Under the tilting crank of a slab lifter hangs a sprung suction plate, and this part is what it hangs from. It is fixed between two upright steel crank plates, 48 mm apart and about 98 mm long; from its centre, two 15 mm studs pass down through it at 54.5 mm to either side along the plates, each with a coil spring, 27 mm outside and 21 mm inside, that presses on its top face. The suction plate rocks 5 degrees and can drop until a 20 mm collar on each stud lands on this part with 0.5 kN, and when the slab is tilted the studs push sideways with 2.9 kN together; 100 a year, outdoors.

Everything here happens in one plane, so a laser-cut plate does it: 8 mm S355, welded between the crank plates and galvanised with them.

The middle is 48 mm wide to fill the gap and has straight sides 80 mm long for the welds. Beyond them the plate tapers to a round lobe at each stud. A lobe radius of 15 mm gives the 27 mm spring a full seat.

The holes are 17 mm. The studs have 1 mm of play all round, enough to lean 5 degrees through 8 mm of plate, and the 20 mm collars still can't pass. A landing collar loads the lobe 14.5 mm beyond the weld: 0.5 kN makes about 7.3 N m on 512 mm³, or 14 MPa.

The part in FreeCAD (millimetres):

```python
"""Crank foot."""

import FreeCAD as App
import Part
from FreeCAD import Vector
from math import acos, atan2, cos, hypot, sin

SIDES = (1, -1)  # the plate's two ends, toward +Y and -Y
CRANK_GAP = 48
FOOT_L, FOOT_T, FOOT_LOBE_R, FOOT_HOLE_D, FLOAT_STUDS = 80, 8, 15, 17, ((0, 54.5), (0, -54.5))


def tangent(point, centre, r, turn):
    """Where a line from the point touches the circle."""
    dx, dy = point[0] - centre[0], point[1] - centre[1]
    a = atan2(dy, dx) + turn * acos(r / hypot(dx, dy))
    return Vector(centre[0] + r * cos(a), centre[1] + r * sin(a), 0)


def make_crank_foot():
    edges = []
    for s, stud in zip(SIDES, FLOAT_STUDS):
        left, right = (Vector(k * CRANK_GAP / 2, s * FOOT_L / 2, 0) for k in (-s, s))
        start = tangent(right, stud, FOOT_LOBE_R, 1)
        end = tangent(left, stud, FOOT_LOBE_R, -1)
        tip = Vector(stud[0], stud[1] + s * FOOT_LOBE_R, 0)
        edges += [
            Part.LineSegment(right, start).toShape(),
            Part.Arc(start, tip, end).toShape(),
            Part.LineSegment(end, left).toShape(),
            Part.LineSegment(left, Vector(left.x, -left.y, 0)).toShape(),
        ]
    foot = Part.Face(Part.Wire(edges)).extrude(Vector(0, 0, FOOT_T))
    for x, y in FLOAT_STUDS:
        foot = foot.cut(Part.makeCylinder(FOOT_HOLE_D / 2, FOOT_T, Vector(x, y, 0)))
    return foot


result = make_crank_foot()
Part.show(result)
```
